Design the upper case half of a toy's wrist remote. Origin: centre of the middle key, at the seam with the lower half; y away from the charging end, z up, in mm.

- Lower half: rounded outline about 54 wide, y -30.5 to 28.5. Four 1.7 x 6 screws come up through it at (±16.5, 13.5) and (±18.5, -5), heads at z 0.8.
- Circuit board: top face at z 3.
- Rubber keypad: mat top at z 7.8, keys to z 10.3. Keys: a 10.4 round one in the middle; four arrows round it, rounded triangles 10.7 wide, from radius 7.2 to 14.4; two ovals 7.6 x 5.4 at (±10.5, -13).
- Slide switch: lever 2 x 1.5 at y 21.3, moving 2 along x, up to z 10.5.
- Indicator lamp under y -21.5.
- Charging socket: nose 3.9 across, on the seam at y -30.

Pressed by fingers, worn indoors, dropped from tables. 100,000 a year.

Keys, switch and lamp all open upward, so one straight draw along z forms nearly everything. The half is injection moulded in ABS and parted at the seam.

The case is 9.4 mm high, or 9.8 at a raised trim round the lamp, with a ceiling 1.6 mm thick. A panel round the keys is sunk by 0.4 mm, so the keys stand 1.3 mm above it. The key holes are 0.2 mm larger all round than the keys. The switch has a slot of 4.8 x 2.5 mm for its lever and travel, and the lamp shows through a 1.8 mm hole.

Four 3.6 mm posts come down from the ceiling to the board at z 3 and clamp it when the screws are driven. Their 1.35 mm pilots run to z 7.4. A 6 mm screw with its head at z 0.8 ends at 6.8, so past the 0.3 mm countersink in the post's end it bites 3.5 mm, and it does not bottom. A 4.3 mm hole on the seam, half of it in this part, clears the charging socket's nose.

The part in build123d (millimetres):

```python
"""Remote top."""

import math
from build123d import *

DRAFT = 0.6
GROOVE = 0.4
LEAD_IN = 0.3
CASE_HALF = [(10, 27), (19, 22.5), (25, 14), (26.8, 4), (24.6, -7.5), (19, -18.5), (10.5, -27.3)]
CASE = [(0, -30.5), *CASE_HALF[::-1], (0, 28.5), *((-x, y) for x, y in CASE_HALF)]
CASE_TOP = [(0, 0), (3.3, 0.25), (6.2, 1.2), (8.3, 3.2), (9.4, 6)]  # height, step in from the outline
CASE_TOP_ROOM = [(-0.6, 1.55), (3.1, 1.9), (5.5, 2.9), (7, 4.4), (7.8, 6.4)]
KEY_PANEL = [(0, 17.5), (18.6, 9.5), (18.4, -4), (13, -17.5)]  # its arched top, a corner, its bowed side, and the other corner
SWITCH_FIELD = [(-6, 19.3), (6, 19.3), (7.5, 24.5), (-7.5, 24.5)]
TIP_LINE, TIP_LINE_W, TIP_DIMPLE_Y, TIP_HOLE_D = [(15, -18.5), (10, -21), (9.4, -24.2), (7.2, -25.8)], 0.7, -26, 1.8
TIP_TRIM = [(-4.5, -18.2), (4.5, -18.2), (6.8, -21), (4.2, -24.5), (3.6, -29), (-3.6, -29), (-4.2, -24.5), (-6.8, -21)]
RIM_NOTCHES = [(24.4, 9, 10, 9), (24.4, -2.5, -8, 7.5), (21.2, -11.5, -24, 6)]  # x, y, turn, length
KEY_D = 10.4
ARROW_IN = 7.2
ARROW_OUT = 15
ARROW_W = 13
OVAL_KEYS = [(-10.5, -13), (10.5, -13)]
OVAL = (7.6, 5.4)
REMOTE_BOARD_Z = 2
REMOTE_BOARD_T = 1
CASE_SCREWS = [(side * x, y) for x, y in ((16.5, 13.5), (18.5, -5)) for side in (-1, 1)]
CASE_PILOT = 1.35
REMOTE_SWITCH = dict(length=8.5, width=3.7, height=3.5, lever=(2, 1.5, 4), travel=2, pitch=2.5, leg=0.6, hole=0.9)
REMOTE_SWITCH_Y, REMOTE_LED_Y = 21.3, -21.5
JACK_Y = -27.7
JACK_NOSE_D = 3.9


def slope(degrees):
    return math.tan(math.radians(degrees))


def even(rows, count):
    """Rows at even steps, on curves through the given ones that never overshoot them."""
    steps = [math.dist(a[:5], b[:5]) for a, b in zip(rows, rows[1:])]
    rates = [[(v - u) / h for u, v in zip(a, b)] for a, b, h in zip(rows, rows[1:], steps)]
    slopes = [rates[0], *([2 * p * q / (p + q) if p * q > 0 else 0 for p, q in zip(a, b)] for a, b in zip(rates, rates[1:])), rates[-1]]
    out = []
    for i in range(count):
        s, k = i * sum(steps) / (count - 1), 0
        while k < len(steps) - 1 and s > steps[k]:
            s, k = s - steps[k], k + 1
        t, h = s / steps[k], steps[k]
        out.append([(1 + 2 * t) * (1 - t) ** 2 * a + t * (1 - t) ** 2 * h * p + t * t * (3 - 2 * t) * b + t * t * (t - 1) * h * q for a, b, p, q in zip(rows[k], rows[k + 1], slopes[k], slopes[k + 1])])
    return out


def drafted(plane, outline, length, draft=DRAFT, radius=0):
    """An outline on a plane, extruded so that it narrows by the draft; a negative length runs against the plane's normal."""
    area = sum(a[0] * b[1] - a[1] * b[0] for a, b in zip(outline, outline[1:] + outline[:1]))
    with BuildPart() as block:
        with BuildSketch(plane) as sketch:
            Polygon(*(outline if area > 0 else outline[::-1]), align=None)
            if radius:
                fillet(sketch.vertices(), radius)
        extrude(amount=length, taper=draft)
    return block.part


def along_z(outline, z0, z1, draft=DRAFT, radius=0):
    return drafted(Plane.XY.offset(z0), outline, z1 - z0, draft, radius)


def rect(u0, u1, v0, v1):
    return [(u0, v0), (u1, v0), (u1, v1), (u0, v1)]


def stripe(line, width):
    """The outline of a band along a line."""
    ways = [Vector(*line[min(k + 1, len(line) - 1)]) - Vector(*line[max(k - 1, 0)]) for k in range(len(line))]
    left, right = ([(u - side * w.normalized().Y * width / 2, v + side * w.normalized().X * width / 2) for (u, v), w in zip(line, ways)] for side in (1, -1))
    return left + right[::-1]


def pin(start, end, d, draft=DRAFT):
    """A boss or a cored hole: d across at start, widening by the draft toward end (narrowing, if the draft is negative)."""
    way = Vector(end) - Vector(start)
    plane = Plane(origin=start, z_dir=way)
    return Solid.make_cone(d / 2, d / 2 + way.length * slope(draft), way.length, plane) if draft else Solid.make_cylinder(d / 2, way.length, plane)


def lead_in(mouth, inward, d):
    """The countersink at the mouth of a hole."""
    return pin(Vector(mouth) - Vector(inward) * 0.2, Vector(mouth) + Vector(inward) * (LEAD_IN + 0.2), d + 2 * (LEAD_IN + 0.2), -45)


def grown(outline, by):
    """An outline moved outward all round."""
    way = 1 if sum(a[0] * b[1] - a[1] * b[0] for a, b in zip(outline, outline[1:] + outline[:1])) > 0 else -1
    out = []
    for before, here, after in zip(outline[-1:] + outline[:-1], outline, outline[1:] + outline[:1]):
        a, b = ((Vector(*q) - Vector(*p)).normalized().cross(Vector(0, 0, way)) for p, q in ((before, here), (here, after)))
        out.append(tuple(Vector(*here) + (a + b) * by / (1 + a.dot(b)))[:2])
    return out


def case_outline(step):
    """Points round the remote, a step in from its widest outline."""
    curve = Edge.make_spline([Vector(*p) for p in CASE], periodic=True)
    return [curve.position_at(k / 32) - curve.tangent_at(k / 32).cross(Vector(0, 0, 1)) * step for k in range(32)]


def case_body(rows):
    return Solid.make_loft([Wire([Edge.make_spline([p + Vector(0, 0, z) for p in case_outline(step)], periodic=True, parameters=list(range(33)))]) for z, step in even(rows, 16)])


def keys(gap=0):
    with BuildSketch() as faces:
        Circle(KEY_D / 2 + gap)
        with Locations(*OVAL_KEYS):
            Ellipse(OVAL[0] / 2 + gap, OVAL[1] / 2 + gap)
        with BuildSketch(mode=Mode.PRIVATE) as arrow:
            Polygon(*grown([(ARROW_IN, -ARROW_W / 2), (ARROW_OUT, 0), (ARROW_IN, ARROW_W / 2)], gap), align=None)
            fillet(arrow.vertices(), 1 + gap)
        with PolarLocations(0, 4):
            add(arrow.sketch)
    return faces.sketch


def jack_hole():
    return pin((0, JACK_Y + 1, 0), (0, JACK_Y - 5, 0), JACK_NOSE_D + 0.4, 0)


top, ceiling = CASE_TOP[-1][0], CASE_TOP_ROOM[-1][0]
with BuildPart() as relief:
    add(along_z(TIP_TRIM, 4, 12))
    add(case_body([(z + 0.4, step - 0.4) for z, step in CASE_TOP]), mode=Mode.INTERSECT)
with BuildPart() as notches:
    for x, y, turn, length in RIM_NOTCHES:
        with Locations(*(Location((side * x, y, 0), (0, 0, side * turn)) for side in (-1, 1))):
            add(along_z(rect(-2.4, 2.4, -length / 2, length / 2), 12, 3.6, 2))
    add([along_z(SWITCH_FIELD, 12, 5, 2, 1.5), *(along_z(stripe([(side * x, y) for x, y in TIP_LINE], TIP_LINE_W), 5, 12, 0) for side in (-1, 1))])
    add(case_body([(z - GROOVE, step + GROOVE) for z, step in CASE_TOP]), mode=Mode.SUBTRACT)
with BuildSketch(Plane.XY.offset(top - GROOVE)) as panel:
    crown, corner, bow, foot = KEY_PANEL
    with BuildLine():
        ThreePointArc(corner, bow, foot)
        mirror(about=Plane.YZ)
        ThreePointArc(corner, crown, (-corner[0], corner[1]))
        Line(foot, (-foot[0], foot[1]))
    make_face()
    fillet(panel.vertices(), 3)
with BuildPart() as case:
    add(case_body(CASE_TOP))
    add(relief.part)
    add([*notches.solids(), case_body(CASE_TOP_ROOM), pin((0, TIP_DIMPLE_Y, top - 1), (0, TIP_DIMPLE_Y, top + 2), TIP_HOLE_D, 0)], mode=Mode.SUBTRACT)
    extrude(panel.sketch, amount=1, dir=(0, 0, 1), mode=Mode.SUBTRACT)
    add([pin((x, y, REMOTE_BOARD_Z + REMOTE_BOARD_T), (x, y, ceiling + 0.4), 3.6) for x, y in CASE_SCREWS])
    add([*(pin((x, y, 0), (x, y, 7.4), CASE_PILOT, 0) for x, y in CASE_SCREWS), jack_hole()], mode=Mode.SUBTRACT)
    add([lead_in((x, y, REMOTE_BOARD_Z + REMOTE_BOARD_T), (0, 0, 1), CASE_PILOT) for x, y in CASE_SCREWS], mode=Mode.SUBTRACT)
    with BuildSketch(Plane.XY.offset(5)):
        add(keys(0.2))
        with Locations((0, REMOTE_SWITCH_Y)):
            Rectangle(REMOTE_SWITCH["lever"][0] + REMOTE_SWITCH["travel"] + 0.8, REMOTE_SWITCH["lever"][1] + 1)
        with Locations((0, REMOTE_LED_Y)):
            Circle(TIP_HOLE_D / 2)
    extrude(amount=6, mode=Mode.SUBTRACT)

result = case.part
```
